This part carries a robot joint's torque from the gear to the next link; 12,000 a year. Take the gear's output face as zero, outward positive. The gear offers an 85 mm outside diameter to centre on and twelve M4 threads on a 76 mm circle, starting 10 mm behind the face; the screws are 25 mm long and may enter them by 11.4 mm.

The next link meets it at +9 mm with 20 face teeth, 1.5 mm high (0.7 mm above the tooth plane, 0.8 mm below it), between 86 and 94 mm diameter. A clamp with 15° wedge flanks grips both lips. It needs each lip 2.8 mm thick from the tooth plane at 94 mm, and a neck of 87 mm behind. A 19 mm cable tube is pressed into the middle, 6 mm deep from zero; its bore is 16 mm. Peak torque is 150 N m, with 107 N m of tilt. Keep within 105 mm diameter.

The flange is a disc, so I turn it from 6061-T6, drill it and mill the teeth. A rim 2 mm deep fits over the gear's 85 mm diameter and centres it, which leaves the screws only to clamp.

With 25 mm screws entering by 11.4 mm and 10 mm of gear between, 3.6 mm of flange remains under the heads. The heads sink into 7.5 mm counterbores and end 0.2 mm below the outer face, clear of the next link. At about 4 kN each and a friction of 0.15, twelve screws on 38 mm radius hold some 270 N m, against 150.

The teeth carry 150/0.045 = 3.3 kN together, or 167 N each. Their lip thickens inward at 15° to match the clamp. The tube's seat ends on a 1.5 mm step, and the 16 mm hole beyond it has a rounded mouth so that twisting wires do not chafe.

CAD program (build123d, mm):

```python
"""Large output flange. The gear's output face, the brief's zero, lies at z = -60, and outward is -z."""

import math
from build123d import *

LEAD_IN = 0.5
CLEAR = {2: 2.4, 2.5: 2.9, 3: 3.4, 4: 4.5, 5: 5.5, 6: 6.6}
CAP_HEAD = {2: 3.8, 2.5: 4.5, 3: 5.5, 4: 7, 5: 8.5, 6: 10}
BOARD_T = 1.6
STAR_T = 1.5
LINING_T = 0.5
CLUTCH_PLATE_T = 0.8
CLUTCH_SPRING_H = 1
CLUTCH_NUT_H = 2
READER_GAP = 1.6
OUTPUT_READER_IN, MOTOR_READER_OUT = 1, 0.5  # each side-shaft reader lies by its ring's outer edge, where the field turns in the chip's plane


class Joint:
    """The heights of a module's parts, stacked up from the output end."""

    def __init__(j):
        j.z_bearing = j.z_spline + j.spline_h
        j.z_hat = j.z_bearing + j.roller_h
        j.z_seat = j.z_hat + j.hat_t
        j.z_front = j.z_seat + j.seal_h + 1.5
        j.z_stack = j.z_front + j.ball_h + 2
        j.z_rear = j.z_stack + j.stack_h + 2
        j.z_plate = j.z_stack + j.stack_h + j.winding_h + 1.5
        j.z_lip = j.z_rear + j.ball_h + j.preload_h
        j.z_deck = j.z_lip + 1.5
        j.z_clutch = j.z_deck + 0.5
        j.z_star = j.z_clutch + CLUTCH_PLATE_T + LINING_T
        j.z_spring = j.z_star + STAR_T + LINING_T + CLUTCH_PLATE_T
        j.z_nut = j.z_spring + CLUTCH_SPRING_H
        j.z_thread_top = j.z_nut + CLUTCH_NUT_H
        j.z_solenoid = j.z_star + STAR_T + 1.5
        j.z_shaft_top = j.z_thread_top + 2.2
        j.z_rings = j.z_shaft_top + 3.2
        j.z_board = j.z_rings + READER_GAP
        j.z_parts = j.z_board + BOARD_T
        j.z_tie = j.z_parts + 3
        j.z_cam = j.z_spline + 2
        j.z_shaft = j.z_cam + j.seal_h + 1
        j.output_reader_r, j.motor_reader_r = j.output_ring_r - OUTPUT_READER_IN, j.motor_ring_r + MOTOR_READER_OUT


class Large(Joint):
    name = "Large"
    r, wall, port_r = 58, 3.3, 57.3
    end, out, shoulder, port = 61.3, 69, 62, 69  # housing's end, output face, port's shoulder, port's face
    rim_z, crown_z, crown_r, crown_slope, lid_edge = 36.5, 66, 800, 8, 11
    z_spline, spline_h, spline_r, pitch_r = -60, 10, 42.5, 32  # size 25 gear
    roller_h, race_r, gear_r, hat_t = 15, 45, 55, 3
    screw, screws, out_circle, gear_circle, gear_screw, out_thread = 4, 12, 38, 51, 25, 11.4
    web, seal_r, seal_h, journal_r, ball_r, ball_h, preload_h = 4, 18.5, 4, 15, 21, 7, 2
    stator_r, gap_r, rotor_r, stack_h, winding_h, sleeve = 35, 25.5, 20, 25, 5, 3
    nose_r, tail_r, bore_r, tube_r, tube_bore_r, bus_d = 13.5, 12.5, 10.25, 9.5, 8, 3.4
    clutch_r, brake_r, brake_angle, shoulder_relief = 17.5, 34, 105, 0
    clutch_t, waves = 0.4, 4  # 120 N on two linings: set to slip at 130 N m, over the 107 to be held and under the gear's 157
    preload_t = 0.5  # this spring keeps the rotor seated against the wave generator's thrust
    output_ring_r, motor_ring_r, ring_seat_r, readers = 15, 22, 12, (0, 130)
    plate_r, plate_circle, plate_angle, board_r, lead_angle = 52.5, 40, 75, 52.5, 285
    post_circle, posts = 48.5, {45: 20, 135: 15, 225: 15, 315: 20}  # angle: length of the standoff
    sockets = {"J1": (40, 45), "J2": (22, 78), "J3": (30, -17), "J4": (34, 20), "J5": (35, 270), "J6": (36, 150)}  # radius and angle
    port_bore_r, port_hole_r, port_ribs = 40.5, 12, 16
    rib_w, plate_t, port_hole_rise = 2.5, 4, 10


LARGE = Large()
RING_W = 14
LIP_DEPTH, NECK_DEPTH, LIP_H, LIP_FLANK = 11, 14.5, 2.8, 15
TEETH, TOOTH_H, TOOTH_DEPTH = 20, 1.6, 15
DOWN = (Align.CENTER, Align.CENTER, Align.MAX)
CUT = Mode.SUBTRACT


def cos(degrees):
    return math.cos(math.radians(degrees))


def tan(degrees):
    return math.tan(math.radians(degrees))


def angles(count, first=0):
    return [first + k * 360 / count for k in range(count)]


def outline(corners, plane=Plane.XZ):
    """A closed sketch. A corner's third number rounds it, or chamfers it if negative."""
    with BuildSketch(plane) as sketch:
        with BuildLine():
            Polyline(*[c[:2] for c in corners], close=True)
        make_face()
        for u, v, size in (c for c in corners if len(c) == 3):
            corner = sketch.vertices().sort_by_distance((u, v, 0))[0]
            if size > 0:
                fillet(corner, size)
            else:
                chamfer(corner, -size)
    return sketch.sketch


def clamp_lip(r, at=0, way=1):
    """The section of a toothed lip and its neck, from the face inside the teeth to the foot of the neck."""
    tip, neck = 0.1 - TOOTH_H / 2, r - NECK_DEPTH
    corners = [
        (r - TOOTH_DEPTH, TOOTH_H / 2 + 0.4),
        (r - TOOTH_DEPTH, tip),
        (r - LIP_DEPTH, tip),
        (r - LIP_DEPTH, LIP_H),
        (neck, LIP_H + (NECK_DEPTH - LIP_DEPTH) * tan(LIP_FLANK)),
        (neck, RING_W / 2),
    ]
    return [(x, at + way * h) for x, h in corners]


LIP_FACE = clamp_lip(LARGE.r)[0][1]


def tooth_floor(r):
    """The floor of one gap between face teeth, lying along x."""
    half = 90 / TEETH
    inner, outer = r - TOOTH_DEPTH - 1, r - LIP_DEPTH + 1
    return [(x, side * (x * tan(half) - TOOTH_H / 2 / cos(half))) for x, side in ((inner, -1), (outer, -1), (outer, 1), (inner, 1))]


def tooth_gaps(r, place):
    with BuildPart() as gap:
        extrude(outline(tooth_floor(r), Plane.XY.offset(TOOTH_H / 2)), TOOTH_H, dir=(0, 0, -1), taper=-45)
    return [place * Rot(0, 0, angle) * gap.part for angle in angles(TEETH, 90 / TEETH)]


def flange_inside(j, outer, face):
    """From the rim that centres on the circular spline to the mouth of the cable tube."""
    rim, seat = j.z_spline + 2, j.z_spline - 6
    return [
        (outer, rim, -LEAD_IN),
        (j.spline_r, rim, -LEAD_IN),
        (j.spline_r, j.z_spline),
        (j.tube_r, j.z_spline, -LEAD_IN),
        (j.tube_r, seat),
        (j.tube_bore_r, seat),
        (j.tube_bore_r, face, 1.2),
    ]


def out_screw_seat(j):
    return j.z_bearing + j.out_thread - j.gear_screw


LARGE_FLANGE = [*clamp_lip(LARGE.r, -LARGE.out), (LARGE.spline_r + 3, RING_W / 2 - LARGE.out), *flange_inside(LARGE, LARGE.spline_r + 3, LIP_FACE - LARGE.out)]
j = LARGE
section = LARGE_FLANGE
cuts = tooth_gaps(LARGE.r, Pos(0, 0, -LARGE.out))

with BuildPart() as flange:
    revolve(outline(section), Axis.Z)
    with Locations((0, 0, out_screw_seat(j))), PolarLocations(j.out_circle, j.screws):
        Hole(CLEAR[j.screw] / 2)
        Cylinder((CAP_HEAD[j.screw] + 0.5) / 2, 10, align=DOWN, mode=CUT)
    add(cuts, mode=CUT)

result = flange.part
```
